Behind each battery of a drone stands a wall that carries the power plug onto which the battery slides. It stands between two hub plates 48 mm apart, each with two slots 2.2 mm wide and 14.2 mm long, 50 mm apart about the wall's middle; the plates are 1.9 mm thick and nothing may stand out beyond them. The plug's centre is on the wall's middle line, 22.5 mm above the lower plate. Its body is 11 mm wide and 21 mm high, with a 15 × 25 mm flange in front and barbs 23.2 mm apart over their tips, above and below. It must be free to follow the battery, which has 0.5 mm of side play each way. Plugging in pushes with up to 60 N. 44 V leads could chafe through here. Six per aircraft, 600 a year.

A chafed lead must not short on the wall, which rules out metal. I rout it from 2 mm phenolic laminate, a flat shape that needs no tooling.

The wall is 84 mm wide and fills the 48 mm between the plates. Two tabs at top and bottom, 12 mm wide and 1.6 mm long, drop into the slots and end 0.3 mm inside the plates' outer faces. Small round reliefs at their roots let the wall's edge sit flat on the plate.

The window is 12.6 × 21.6 mm. It gives the plug 0.8 mm of float sideways, more than the battery's 0.5 mm, and 0.3 mm up and down. Pushed fully to one side, the flange still covers the edge by 0.4 mm, and the barbs keep 0.5 mm of hold. Only the tabs hold the wall against the plugging force, so it bends most where the window leaves 26.4 mm of its height. At worst, 60 N in the middle of the 50 mm between the tabs makes 750 N mm on a section modulus of 17.6 mm³, or about 43 MPa; phenolic laminate bears about 100 MPa.

The part in build123d (millimetres):

```python
"""Plug wall. x runs along it and y up; y = 0 is midway between the hub plates, 24 above the lower one, so the window's centre is at y = -1.5."""

from build123d import *

ARM_Z = 655  # the middle between the hub plates, above the ground
SLOT_R = 2
PLATE_T, WALL_T, HUB_GAP = 1.9, 2, 48
FLOOR_Z = ARM_Z - HUB_GAP / 2
PACK_H = 45
PACK_Z = FLOOR_Z + PACK_H / 2
PLUG_FLOAT = (0.8, 0.3)
WALL_L = 84
WALL_TAB = 12
WALL_TAB_PITCH = 50
SOCKET_L = 21
SOCKET_W = 11


def tabbed_wall(length, tabs):
    """A wall between the hub plates, with a tab into each at these places."""
    with BuildSketch() as wall:
        Rectangle(length, HUB_GAP)
        with Locations(*[(x, 0) for x in tabs]):
            RectangleRounded(WALL_TAB, HUB_GAP + 2 * (PLATE_T - 0.3), 0.8)
            with GridLocations(WALL_TAB, HUB_GAP, 2, 2):
                Circle(1, mode=Mode.SUBTRACT)  # reliefs at the tabs' roots
    return wall.sketch


with BuildPart() as wall:
    with BuildSketch():
        add(tabbed_wall(WALL_L, (-WALL_TAB_PITCH / 2, WALL_TAB_PITCH / 2)))
        with Locations((0, PACK_Z - ARM_Z)):
            RectangleRounded(SOCKET_W + 2 * PLUG_FLOAT[0], SOCKET_L + 2 * PLUG_FLOAT[1], SLOT_R, mode=Mode.SUBTRACT)
    extrude(amount=WALL_T)

result = wall.part
```
